Needed 120 times a year, this moulding crowns the left side of a tall cabinet and turns the corner into the front moulding with a 45° mitre. The side is 370 deep: 22 of front frame, then solid wood 22 thick, with upright grain, so its depth changes with the seasons; counted from the front corner and down from the side's top edge, it has a round hole at depth 70 and a slot at depth 300 with 3 mm of travel either way, both 28 down, for 4 by 35 screws from inside, and three 8 mm screw heads to be hidden at depths 70, 195 and 320, 68 down. Wall space allows up to 100 mm of projection, and the piece bears only its own weight and an occasional hand.

A crown should throw a shadow without growing heavy. Pine 80 high hides the screw heads and steps out from 11 mm at the bottom through 17 and 24 to 30 mm at the top. Two ovolos, a small vee groove, a 10 mm radius cove and a plain fascia divide the height. Every hollow opens outwards, so the router can reach it without an undercut.

The piece runs along its own grain and across the side's. It is glued only at the mitre, fixed by the front screw and free to slide at the rear one.

The screws emerge 13 mm from the side. Their 2.8 mm pilot holes are 14 deep and lie at the top of the cove, where at least 5 mm of wood remains round their ends. The back is 370 long and the mitre is sawn.

The part in CadQuery (millimetres):

```python
"""Left cornice."""

import math

import cadquery as cq

DEPTH = 370
CORNICE_H, CORNICE_STEPS = 80, [(0, 11), (11, 17), (42, 24), (57, 30)]
NOSE_R, COVE_R, VEE_Z, VEE = 6, 10, 25, 2
RETURN_SCREW_Y, RETURN_SCREW_Z = (70, 300), 52
CASE_SCREW = (4, 35)
PILOT = {CASE_SCREW: 2.8}
RETURN_PILOT = 14


def nose(section, z, out):
    """A line to the foot of a step's rounded corner, and the corner."""
    mid = NOSE_R * math.sqrt(0.5)
    return section.lineTo(NOSE_R - out, z).threePointArc(
        (NOSE_R - out - mid, z + NOSE_R - mid), (-out, z + NOSE_R)
    )


def cornice_section():
    """From below: two ovolos, a vee, a cove, a fillet and the fascia."""
    low, (mid_z, cove_x), (cove_z, fillet_x), top = CORNICE_STEPS
    cove_angle = math.acos((cove_x + COVE_R - fillet_x) / COVE_R)
    cove = [
        (-cove_x - COVE_R + COVE_R * math.cos(a), cove_z + COVE_R * math.sin(a))
        for a in (cove_angle / 2, cove_angle)
    ]

    section = cq.Workplane("XZ", origin=(0, DEPTH, 0)).moveTo(0, 0)
    section = nose(section, *low)
    section = nose(section, mid_z, cove_x)
    section = (
        section.lineTo(-cove_x, VEE_Z - VEE)
        .lineTo(VEE - cove_x, VEE_Z)
        .lineTo(-cove_x, VEE_Z + VEE)
        .lineTo(-cove_x, cove_z)
        .threePointArc(*cove)
    )
    section = nose(section, *top)
    return section.lineTo(-top[1], CORNICE_H).lineTo(0, CORNICE_H).close()


def moulding(section, length):
    """Its back at x = 0, running along +y from a mitre at y = 0.

    Heights count up from its lower edge, which lies 80 below the side's top edge.
    """
    mitre = (
        cq.Workplane("XY")
        .polyline([(0, 0), (-CORNICE_H, -CORNICE_H), (0, -CORNICE_H)])
        .close()
        .extrude(CORNICE_H)
    )
    pilots = (
        cq.Workplane("YZ")
        .pushPoints([(y, RETURN_SCREW_Z) for y in RETURN_SCREW_Y])
        .circle(PILOT[CASE_SCREW] / 2)
        .extrude(-RETURN_PILOT)
    )
    return section.extrude(length + CORNICE_H).cut(mitre).cut(pilots)


result = moulding(cornice_section(), DEPTH)
```
